When the drawer of this bench heat sealer is shut, its front closes the case's opening and keeps hands from a 200 °C platen.

Datum, drawer shut: x=0 at the middle, z=0 at the opening's lower edge, y=0 at the foremost point of the case's face, y rearward.

- Opening: 148 x 82 mm, 10 mm radii at the lower corners, 40 mm deep, widening 0.6° a side toward the front.
- Case face: bowed in height, radius 600 mm, foremost at z=-20. The front must continue it.
- Drawer: an upright steel plate, front face at y=20, x=±54, z=11 to 74, with 3.6 mm holes at x=±45, z=42 and 66.
- Drawer rails: begin at y=38.

A finger caught at the top edge can load it with 42 N. It is wiped with 70 % ethanol and must not carry a flame. Volume is 1,000 a year.

The front has to follow a bowed face, fill a deep opening and meet a flat plate 20 mm behind. One moulding in flame-retardant ABS gives all three, and 1,000 a year carries its tool. How the ABS lasts under ethanol is still to be tested.

It is a shell with 2.5 mm walls, open at the back. Its rim reaches back to y=35, short of the rails. The gap at the sides is about 0.65 mm there and 1.4 mm at the face, so a finger meets a long, narrow slit. The sides taper 0.6° and the top 2°, which lets the part leave the mould.

Four bosses end on the drawer's plate and take M3 inserts. They are cored down to the front wall, which limits sink marks. With 42 N on the top edge, 39 mm above the lower screws, the upper pair carries 42 x 39 / 24 = 68 N, or 34 N each.

The model, in CadQuery:

```python
"""Drawer front. The opening's lower edge, z=0 in the brief, is at z=130 here; x and y are the same."""

import math
import cadquery as cq


def grid(xs, ys):
    return [(x, y) for x in xs for y in ys]


def four(x, y, about=(0, 0)):
    return grid((about[0] - x, about[0] + x), (about[1] - y, about[1] + y))


WIDTH = 178
BOW_R, BOW_Z, LEAN = 600, 110, 10
MOUTH_W = 148
MOUTH_Z0 = 130
MOUTH_Z1 = 212
MOUTH_R = 10
MOUTH_DRAFT = 0.6
FRONT_Y, FRONT_WALL, FRONT_GAP, FRONT_SLOPE = 35, 2.5, 0.6, 2
FRONT_BOSS_Y, FRONT_BOSSES = 20, four(45, 12, (0, 184))


def behind_face(inset):
    """All that lies behind the bowed, leaning front."""

    def bow(angle):
        a = math.radians(angle)
        r = BOW_R - inset
        return BOW_R + r * math.cos(a), BOW_Z + r * math.sin(a)

    start, end = bow(180 - LEAN), bow(180 + 1.3 * LEAN)
    lean = math.radians(90 - LEAN)
    top = (start[0] + 140 * math.cos(lean), start[1] + 140 * math.sin(lean))
    return (
        cq.Workplane("YZ")
        .moveTo(*start)
        .threePointArc(bow(180 + 0.15 * LEAN), end)
        .lineTo(100, end[1])
        .lineTo(100, top[1])
        .lineTo(*top)
        .close()
        .extrude(WIDTH, both=True)
    )


def mouth_outline(grow, taller=0):
    height = MOUTH_Z1 - MOUTH_Z0 + 2 * grow + taller
    return (
        cq.Sketch()
        .push([(0, MOUTH_Z0 - grow + height / 2)])
        .rect(MOUTH_W + 2 * grow, height)
        .reset()
        .vertices("<Y")
        .fillet(MOUTH_R + grow)
        .reset()
    )


def insert_bosses(at, y):
    """Cored bosses for M3 inserts, from their ends at y to the front."""
    boss = (
        cq.Workplane("XY")
        .polyline([
            (4 / 2, y),
            (8 / 2, y),
            ((8 + 0.022 * y) / 2, 0),
            ((3.8 - 0.022 * y) / 2, 0),
            (3.8 / 2, y - 6),
            (4 / 2, y - 6),
        ])
        .close()
        .revolve(360, (0, 0, 0), (0, 1, 0))
        .val()
    )
    return cq.Workplane(
        obj=cq.Compound.makeCompound([boss.moved(cq.Location((x, 0, z))) for x, z in at])
    )


def front_body(inset):
    above = (
        cq.Workplane("XY", origin=(0, FRONT_Y, MOUTH_Z1 - FRONT_GAP - inset))
        .transformed(rotate=(FRONT_SLOPE, 0, 0))
        .box(2 * WIDTH, 2 * WIDTH, 100, centered=(True, True, False))
    )
    return (
        cq.Workplane("XZ", origin=(0, FRONT_Y, 0))
        .placeSketch(mouth_outline(-FRONT_GAP - inset, 5))
        .extrude(FRONT_Y + 5, taper=MOUTH_DRAFT)
        .intersect(behind_face(inset))
        .cut(above)
        .edges()
        .filter(lambda e: e.Center().y < FRONT_Y - 1)
        .fillet(1)
    )


result = (
    front_body(0)
    .cut(front_body(FRONT_WALL))
    .union(insert_bosses(FRONT_BOSSES, FRONT_BOSS_Y).intersect(behind_face(1)))
)
```
